- Forearm of a hydraulic manipulator. It holds the chambers of two vane drives and a sealed valve pack.
- Datum: the elbow axis; the wrist axis is parallel, 500 mm away.
- Elbow chamber: 102 bore, 104 long, end caps 136 across on sixteen M8 screws at 59 mm radius. Their circle is turned 2° clockwise, seen from the cover, so that the vane stops the forearm short of the upper arm.
- Wrist chamber: 75 bore, 88 long, end caps 100 across on sixteen M6 screws at 43 mm radius.
- Valve pack: 198 long, 56 wide, 78 high, hoses leaving below. Driver board: 100 x 56.
- One 18 mm entry for the wrist's leads, one M16 entry for the supply.
- Cover: 4.76 mm plate on twelve M5 screws, over a gasket that is 1.25 mm thick when squeezed.
- Hose skid, on the side where the supply enters: two M5 screws 40 mm apart, 231 mm from the elbow axis.
- Load: 207 bar in both chambers; 109 kg held 950 mm from the elbow.
- Wet sludge. Weight costs payload. Two a year.

The two chambers must stay parallel under load, and a bolted joint between them would be one more place to slip or leak. The forearm is therefore one piece, milled from a titanium grade 2 block. At two a year that beats paying for a casting pattern.

Oil pressure sets the barrels. With 136 outside and 102 inside, 20.7 MPa gives 74 MPa at the bore of a plain tube, and the wrist's 100 over 75 gives the same.

Between them is a box 88 mm thick, open on one side for a cover. Its room is 78 mm deep, for the pack, over a 10 mm floor that the hose fittings pass through. The cover's gasket gives the pack 1.25 mm of headroom. The board's four M3 holes lie beyond the pack, where holes right through the floor would let sludge in along their threads. They are therefore blind: drilled 7.5 mm deep and threaded 6.5 mm, for standoffs with 6 mm studs. Walls of 13 mm take M5 cover screws. The body tapers 2.2° a side towards the smaller wrist barrel, which still leaves 63 mm inside for the 56 mm board. Bending is mild: about 1.1 kN·m at the wide end makes 10 MPa.

Both bores are ground, as a vane's seal sweeps each of them.

The model, in build123d:

```python
"""Forearm. One piece with the barrels of elbow and wrist pitch; z points to its cover."""

from collections import namedtuple
from math import cos, radians, sin, tan
from build123d import *

UP = (0, 0, 1)
PX = (1, 0, 0)
UNDER = (Align.CENTER, Align.CENTER, Align.MAX)
CORNER = 10  # inside corners that the large end mill leaves
PITCH = {2.5: 0.45, 3: 0.5, 4: 0.7, 5: 0.8, 6: 1, 8: 1.25, 10: 1.5, 12: 1.75, 14: 1.5, 16: 1.5}
TAP_DRILL = {2.5: 2.05, 3: 2.5, 4: 3.3, 5: 4.2, 6: 5, 8: 6.8, 10: 8.5, 12: 10.2, 14: 12.5, 16: 14.5}
CLEAR = {3: 3.4, 4: 4.5, 5: 5.5, 6: 6.6, 8: 9, 10: 11, 12: 13.5}
GLAND = 16
Vane = namedtuple("Vane", "name outside bore barrel flange spigot hub journal bush cord recess face_ring thrust thrust_seat vane tip stop dowel_at screw screw_r hexagon shoulder end gallery port")
LARGE = Vane("Large", 136, 102, 104, 11.2, 16, 52, 45, 14, 3, 76, 92, (80, 89), 1.2, 16, 5, 137, (40.5, 9), 8, 59, 35, 63.5, 76, 10, 4)
SMALL = Vane("Small", 100, 75, 88, 9.7, 13, 36, 30, 11, 2.5, 50, 53, (64, 72), 1.23, 14, 9, 93, (26, 9), 6, 43, 24, 54, 63, 6, 25)
CAP_SCREWS = 16
PACK_ROOM = 78
PACK_FLOOR = 10
ELBOW_CLOCK = 2
FOREARM, FOREARM_HALF, FOREARM_TAPER, FOREARM_WALL = 500, 57, 2.2, 13
FOREARM_ROOM, FOREARM_PACK_X, FOREARM_BOARD_X, FOREARM_CABLE_HOLE = (92, 424), 184, 362, (385, 20)
FOREARM_SCREW_X = [110 + 74 * k for k in range(5)]
SKID_X = 215
SKID_SCREWS = [(16, -20), (16, 20)]
PENETRATOR = (18, 20)
Manifold = namedtuple("Manifold", "name count ends width high gallery feeds screw_x screw_y")
FOREARM_MANIFOLD = Manifold("Manifold 4", 4, (-87, 111), 56, 32, 14, (94,), (-66, 66), 22)
TRACK_MANIFOLD = Manifold("Track manifold", 3, (-78, 116), 80, 40, 20, (), (-68, 100), 30)
STATION = 44
VALVE_PORT = 10
GALLERY_Y = 12
TRACK_FEEDS = [(-56, -GALLERY_Y), (-36, GALLERY_Y)]
BOARD_HOLES = [(x, y) for x in (-44, 44) for y in (-16, 16)]


def facing(point, way):
    """A place at the point, with its z along the way."""
    return Plane(point, PX if way[2] else (-way[1], way[0], 0), way).location


def level(z, spots):
    return [(x, y, z) for x, y in spots]


def polar(r, angle):
    return (r * cos(radians(angle)), r * sin(radians(angle)))


def ring(r, count, start=0):
    return [polar(r, start + 360 * k / count) for k in range(count)]


def turn(spot, angle, about=(0, 0)):
    """A spot of a frame that stands at 'about' and is turned by the angle."""
    c, s = polar(1, angle)
    return (about[0] + spot[0] * c - spot[1] * s, about[1] + spot[0] * s + spot[1] * c)


def mirrored(spots):
    """An outline from its upper half."""
    return [*spots, *[(x, -y) for x, y in reversed(spots) if y]]


def drill(points, d, depth, way=UP):
    """Plain holes into the face that looks along the way."""
    with Locations(*[facing(p, way) for p in points]):
        Cylinder(d / 2, depth, align=UNDER, mode=Mode.SUBTRACT)


def tap(points, d, depth, way=UP):
    """Blind threads, with room for the tap below them."""
    drill(points, d, depth, way)
    drill(points, TAP_DRILL[d], depth + 2 * PITCH[d], way)


def lead_in(points, d, size, way=UP):
    with Locations(*[facing(p, way) for p in points]):
        Cone(d / 2, d / 2 + size, size, align=UNDER, mode=Mode.SUBTRACT)


def round_corners(sketch, spots, r):
    """Rounds the corner nearest to each spot."""
    fillet([sketch.vertices().sort_by_distance((*spot, 0))[0] for spot in spots], r)


def stations(m):
    return [(k - (m.count - 1) / 2) * STATION for k in range(m.count)]


def work_ports(m):
    """Two under each valve; the track manifold, which isn't used here, has none under its first."""
    return [(x + s * VALVE_PORT, 0) for x in stations(m)[m is TRACK_MANIFOLD :] for s in (-1, 1)]


def feed_ports(m):
    return [(x, s * GALLERY_Y) for x in m.feeds for s in (-1, 1)]


def manifold_screws(m):
    return [(x, s * m.screw_y) for x in m.screw_x for s in (-1, 1)]


def pierce_floor(m, pack_x, board_x, z):
    """Holes in a floor whose inner face is at z: right through for a manifold's fittings and screws, and blind for a board's standoffs."""
    holes = [(work_ports(m), 12.5), (feed_ports(m) or TRACK_FEEDS, 17 if m.feeds else 21), (manifold_screws(m), CLEAR[6])]
    for spots, d in holes:
        drill([(pack_x + x, y, z) for x, y in spots], d, PACK_FLOOR)
    tap([(board_x + x, y, z) for x, y in BOARD_HOLES], 3, 6.5)  # no pack covers these, so they stay short of the sludge


def cap_screws(v):
    return ring(v.screw_r, CAP_SCREWS, 180 / CAP_SCREWS)


def bore_barrel(v, centre=(0, 0), heading=0):
    """The chamber of a vane drive, and the threads for its two caps."""
    drill([(*centre, v.barrel / 2)], v.bore, v.barrel)
    for s in (-1, 1):
        lead_in([(*centre, s * v.barrel / 2)], v.bore, 1, (0, 0, s))
        tap(level(s * v.barrel / 2, [turn(spot, heading, centre) for spot in cap_screws(v)]), v.screw, 2.5 * v.screw, (0, 0, s))


def forearm_half(x):
    return FOREARM_HALF - (x - FOREARM_ROOM[0]) * tan(radians(FOREARM_TAPER))


def forearm_outline(x0, x1, inset):
    return mirrored([(x, forearm_half(x) - inset) for x in (x1, x0)])


FOREARM_SCREWS = [(x, s * (forearm_half(x) - FOREARM_WALL / 2)) for x in FOREARM_SCREW_X for s in (-1, 1)] + [(x + s * FOREARM_WALL / 2, 0) for x, s in zip(FOREARM_ROOM, (-1, 1))]
FOREARM_FLOOR = SMALL.barrel / 2 - PACK_ROOM
FOREARM_TOP, FOREARM_UNDER = ((*polar(1, s * (90 - FOREARM_TAPER)), 0) for s in (1, -1))
FOREARM_ENTRIES = {s: ((FOREARM_CABLE_HOLE[0], s * forearm_half(FOREARM_CABLE_HOLE[0]), FOREARM_CABLE_HOLE[1]), way) for s, way in ((1, FOREARM_TOP), (-1, FOREARM_UNDER))}


def forearm_room():
    with BuildSketch() as room:
        Polygon(*forearm_outline(*FOREARM_ROOM, FOREARM_WALL), align=None)
        fillet(room.vertices(), CORNER)
    return room.sketch


half = SMALL.barrel / 2
with BuildPart() as forearm:
    with BuildSketch() as outline:
        Polygon(*forearm_outline(0, FOREARM, 0), align=None)
        Circle(LARGE.outside / 2)
        with Locations((FOREARM, 0)):
            Circle(SMALL.outside / 2)
        round_corners(outline, [(x, s * forearm_half(x)) for x in (35, FOREARM - 27) for s in (-1, 1)], 30)
    extrude(amount=half, both=True)
    Cylinder(LARGE.outside / 2, LARGE.barrel)
    extrude(Pos(0, 0, FOREARM_FLOOR) * forearm_room(), PACK_ROOM, dir=UP, mode=Mode.SUBTRACT)
    bore_barrel(LARGE, heading=-ELBOW_CLOCK)
    bore_barrel(SMALL, (FOREARM, 0), 180)
    tap(level(half, FOREARM_SCREWS), 5, 11.5)
    pierce_floor(FOREARM_MANIFOLD, FOREARM_PACK_X, FOREARM_BOARD_X, FOREARM_FLOOR)
    for (point, way), d in zip(FOREARM_ENTRIES.values(), (PENETRATOR[0], GLAND)):  # the wrist's leads on the +y side, the supply's socket on the -y side
        drill([point], d, FOREARM_WALL + 1, way)
    tap([(SKID_X + x, -forearm_half(SKID_X + x), z) for x, z in SKID_SCREWS], 5, 8, FOREARM_UNDER)

result = forearm.part
```
